On top of a robot's helmet is a flat, cut level, with four screws that must be hidden but reachable in service. We need the lid for it, 200 a year, in a contrasting colour. From the helmet's centre, its outside is an ellipsoid with half axes of 150 mm across, 143 in depth and 130 in height, and the flat lies 112.5 mm up. The screw heads stand 2.2 mm high, 26 mm to each side, 33 behind and 23 ahead. Two pegs, 48 mm to each side and 16 mm across at the top, are bonded under the lid and snap into rubber grommets in the flat. It is pulled off by hand, and a visitor may press on it with 50 N.

The lid completes the helmet's ellipsoid, so its shape follows from its neighbour; wall, edge and step are open. It is formed from ABS with a 2.5 mm wall, trimmed level and painted apart from the helmet, which gives a clean colour line without masking.

The outside stands 0.5 mm proud of the helmet's surface. A small, even step hides errors of trimming that a flush joint would show.

Because the dome is shallow, the level cut goes through the wall at a slant and leaves a rim about 5.7 mm wide at the sides. This stands 0.1 mm above the flat and lands on it under a visitor's press, so the pegs only have to hold the lid down.

Inside, the lid stands about 10 mm above the flat at the rear screws, whose heads take 2.2 of it, and 8.6 at the pegs. The lid is 18 mm high and has no holes.

A plain rim would give a hand no hold: at the edge the lid's outside slopes at less than 30 degrees, so fingers slip off, and the crack under the edge is only about 0.6 mm high at its mouth and narrows to 0.1. So the rim has a notch in the middle of the rear, 20 mm wide and 2 high, through the whole wall, for a fingernail to lift it by. The lid then tips about its front edge, from which the notch lies twice as far as the pegs, so the nail needs only half of their joint pull.

The part in build123d (millimetres):

```python
"""Crown. The cap over the helmet's screws."""

from functools import cache
from build123d import *

BOND = 0.1  # gap between the rim and the flat; the lid is not glued down
HELMET_HALF_W = 150
HELMET_HALF_D = 143
HELMET_H = 130
HELMET_TOP = 112.5
CROWN_PROUD, CROWN_WALL = 0.5, 2.5
NOTCH_W, NOTCH_H = 20, 2  # in the middle of the rim's rear, for a fingernail


def ellipsoid(inset):
    stretch = Matrix([[HELMET_HALF_W - inset, 0, 0, 0], [0, HELMET_HALF_D - inset, 0, 0], [0, 0, HELMET_H - inset, 0], [0, 0, 0, 1]])
    return Solid.make_sphere(1).rotate(Axis.Y, 90).rotate(Axis.X, 180).transform_geometry(stretch)


@cache
def dome(inset):
    """The upper half of the helmet's ellipsoid."""
    with BuildPart() as p:
        add(ellipsoid(inset))
        split(bisect_by=Plane.XY.offset(2))
    return p.part


with BuildPart() as p:
    add(dome(-CROWN_PROUD))
    split(bisect_by=Plane.XY.offset(HELMET_TOP + BOND))
    add(dome(CROWN_WALL - CROWN_PROUD), mode=Mode.SUBTRACT)
    with Locations((0, 0, HELMET_TOP + BOND)):  # the rear is +y
        Box(NOTCH_W, HELMET_HALF_D, 2 * NOTCH_H, align=(Align.CENTER, Align.MIN, Align.CENTER), mode=Mode.SUBTRACT)

result = p.part
```
